In a folding toy quadcopter this part carries a button's push up the centre line to a switch. Heights are from the ground. The plastic button is moulded round its lower end, from 1.9 to 6 mm, and rises 1.3 mm. The switch's plunger ends at 46.2 mm; it should be pressed by 1 mm of its 1.3 mm travel and resists with 0.3 N. Two guides with 1.9 mm bores stand near the ends, and stowed motor shafts come within 3.6 mm of the axis. It is handled and used indoors, without upkeep. Annual need: 100,000.

The length follows from the stroke. The raised tip must stand at 46.2 + 1 = 47.2 mm, so at rest it stands at 45.9 mm, and the rod is 44 mm long from its foot. It then has 0.3 mm of free travel before it touches the plunger, which keeps the switch unloaded at rest.

Straightened wire, cut to length, is the cheapest way to a part this slender. At 1.5 mm it runs with 0.2 mm of clearance all round in the guides, and 0.3 N is far from buckling it. Stainless steel 304 needs no plating.

The lower end is headed to 2 mm over a height of 0.5 mm, which locks it in the button's plastic. The upper end has a 0.3 mm chamfer, so that it finds its way into the upper guide.

The model, in FreeCAD:

```python
"""Push rod. Its foot is at z = 0, which is 1.9 mm above the ground."""

import FreeCAD as App
import Part
from FreeCAD import Vector

WALL = 0.9
BUTTON_Z = 1
STROKE = 1.3
ROD_D = 1.5
ROD_HEAD = (2, 0.5)
ROD_Z = BUTTON_Z + WALL
BOARD_Z = 50
SWITCH = (3.4, 3, 2.3)
SWITCH_STEM = (1.2, 1.5, 0.5)
SWITCH_PUSH = 1
ROD_TOP = BOARD_Z - SWITCH[2] - SWITCH_STEM[1] + SWITCH_PUSH - STROKE

rod = Part.makeCylinder(ROD_D / 2, ROD_TOP - ROD_Z)
top = [e for e in rod.Edges if e.BoundBox.ZMin > ROD_TOP - ROD_Z - 0.01]
rod = rod.makeChamfer(0.3, top)
head = Part.makeCylinder(ROD_HEAD[0] / 2, ROD_HEAD[1])  # the head anchors it in the button
rod = rod.fuse(head).removeSplitter()

result = rod
Part.show(result)
```
